- Connects a 380 g C-mount camera to the focusing slide of a laser welding head.
- Datum: the slide's top face, upward positive, mm.
- Slide: bore Ø36, 12.5 deep from the top. Two M5 set screws, from opposite sides, press on whatever sits in it, 6.5 below the top.
- Focus tube: Ø30, slides in the same axis and rises to 2.5 below the top face.
- Camera: female thread 1 inch × 32, with its sensor 17.5 behind its seating face. The sensor has to be 32.5 above the datum.
- Light path: at least Ø16 clear.
- Moves with the robot; fume and stray light must stay out.
- 300 a year.

The sensor's position settles the height: 32.5 − 17.5 leaves a 15 mm collar between slide and camera.

Below the collar is a spigot of 35.96 mm, 12 long. It ends half a millimetre short of the bore's floor, so the collar seats on the slide's top face. The spigot is hollow, with a 31 mm bore, because the focus tube has to run up inside it. That leaves a 2.5 mm wall for the two set screws, which press from opposite sides and so balance each other.

Above, the bore narrows to 18 mm. This passes the light and shuts out much of the stray. The C-mount thread stands 6 mm proud. A relief groove at its foot lets the camera screw down flat onto the collar.

The collar is 46 mm across, which gives the camera a broad seat, and has a shallow groove round it. All of it is round, so I turn it from 6061-T6 and anodise it.

CAD program (build123d, mm):

```python
"""Camera mount."""

from collections import namedtuple
from build123d import *

WORLD = Location()
LEAD_IN = 0.5
PILOT_PLAY = 0.04
ADD = Mode.ADD
CUT = Mode.SUBTRACT


def outline(corners, plane=Plane.XY):
    """A sketch through corners (u, v) or (u, v, radius)."""
    points = [c[:2] for c in corners]
    if sum(a[0] * b[1] - a[1] * b[0] for a, b in zip(points, points[1:] + points[:1])) < 0:
        points.reverse()
    with BuildSketch(plane) as sketch:
        Polygon(*points, align=None)
        for corner in corners:
            if len(corner) > 2 and corner[2]:
                fillet(sketch.vertices().sort_by_distance((*corner[:2], 0))[0], corner[2])
    return sketch.sketch


def turn(profile, place=WORLD, mode=ADD):
    """Revolves corners (radius, height) about the z axis of a place."""
    plane = Plane(place)
    revolve(outline(profile, Plane(place * Plane.XZ.location)), Axis(plane.origin, plane.z_dir), mode=mode)


def disc(d, start, end, bore=0):
    return [(bore / 2, start), (d / 2, start), (d / 2, end), (bore / 2, end)]


def stepped(start, *steps):
    """One side of a turned section, from steps (diameter, the height where it ends)."""
    levels = [start, *(end for _, end in steps)]
    return [(d / 2, z) for (d, end), low in zip(steps, levels) for z in (low, end)]


def section(outside, inside=None, lead=LEAD_IN):
    """The closed section of a turned piece, with a lead-in on each square outer corner."""
    inside = inside or [(0, outside[0][1]), (0, outside[-1][1])]
    points, result = [Vector(p) for p in outside + inside[::-1]], []
    for before, here, after in zip(points[-1:] + points, points, points[1:] + points[:1]):
        a, b = here - before, after - here
        if here.X and a.cross(b).Z > 0 and abs(a.dot(b)) < 1e-6 and min(a.length, b.length) > 2.2 * lead:
            result += [here - a.normalized() * lead, here + b.normalized() * lead]
        else:
            result.append(here)
    return [(p.X, p.Y) for p in result]


Groove = namedtuple("Groove", "d start end")


def cut_groove(groove):
    turn(disc(2 * groove.d, groove.start, groove.end, groove.d), mode=CUT)


Thread = namedtuple("Thread", "d pitch start end")
RELIEF = (2.5, 1.2)  # width and depth of a thread's relief groove


def cut_relief(thread):
    turn(disc(thread.d + 1, thread.end - RELIEF[0], thread.end, thread.d - 2 * RELIEF[1]), mode=CUT)


FOCUS_TUBE = 30
MOUNT_SPIGOT = (36, 12)  # hollow, so that the focus tube runs up into it
TUBE_COLLAR = 15
C_MOUNT = Thread(25.4, 25.4 / 32, TUBE_COLLAR + 6, TUBE_COLLAR + RELIEF[0])  # 1 inch, 32 threads; 2 mm longer than the standard, for the relief groove
CAMERA_MOUNT_SECTION = section(stepped(-MOUNT_SPIGOT[1], (MOUNT_SPIGOT[0] - PILOT_PLAY, 0), (46, TUBE_COLLAR), (C_MOUNT.d, C_MOUNT.start)),
                               stepped(-MOUNT_SPIGOT[1], (FOCUS_TUBE + 1, 0), (18, C_MOUNT.start)))
COLLAR_SEAM = Groove(44.5, 5.5, 6.5)

with BuildPart() as part:
    turn(CAMERA_MOUNT_SECTION)
    cut_relief(C_MOUNT)
    cut_groove(COLLAR_SEAM)

result = part.part
```
